To lock a folding stool's legs, a hand-turned screw presses on a round steel collar, 30 mm across, and this is its threaded shaft, 50,000 a year. Measured outward from the collar's face, an M6 × 1 nut spans 3 to 10 mm, and a plate with a 6.6 mm hole ends at 13 mm; a zinc wing head, with a hub 8.5 mm across and 15 mm long, is fixed on the outer end for good and must stay clear of the plate when the screw is tight. The player applies about 2.5 N m, and the screw must still back out of its nut after years of use.

At 2.5 N m an M6 thread pushes with about 2.5 / (0.2 × 0.006) = 2,100 N. A bare thread end would burr under that and jam in the nut, so the stud ends in a dog point, 4 mm across and 2 mm long, below the thread's root. Over its whole face the pressure would be about 166 MPa, but the collar is round, so the flat point first bears along a line, at a peak of about 1,100 MPa. That is past yield: point and collar bed in slightly and are marked, and the 0.4 mm step from the point up to the thread's root keeps a small burr out of the nut.

Full thread runs from 3 to 15 mm, which fills the whole nut. The head starts at 16 mm, leaving 3 mm to the plate for taking up play and wear.

Beyond the thread, a 5.4 mm knurled end goes 11 mm into the hub. The zinc is cast round it, and the knurl carries the torque. About 1.5 mm of zinc surrounds it, and 4 mm covers its end.

The stud is cold headed from C10C wire. Thread and knurl are both rolled, so nothing is cut. It is zinc plated.

CAD program (OpenSCAD, mm):

```openscad
// Stud. M6 with a dog point at the origin; its knurled end is cast into the wing head.

$fn = 96;

SCREW_D = 6;
SCREW_PITCH = 1;
SCREW_L = 16;
TIP_D = 4;
TIP_L = 2;
KNURL_D = 5.4;
KNURL_L = 11;
THREAD_FROM = TIP_L + (SCREW_D - TIP_D) / 2;
THREAD_TO = SCREW_L - SCREW_PITCH;

r = SCREW_D / 2;
end = SCREW_L + KNURL_L;

module stud() {
    rotate_extrude()
        polygon([
            [0, 0], [TIP_D / 2, 0], [TIP_D / 2, TIP_L], [r, THREAD_FROM], [r, THREAD_TO],
            [KNURL_D / 2, THREAD_TO], [KNURL_D / 2, end], [0, end]
        ]);
}

stud();
```
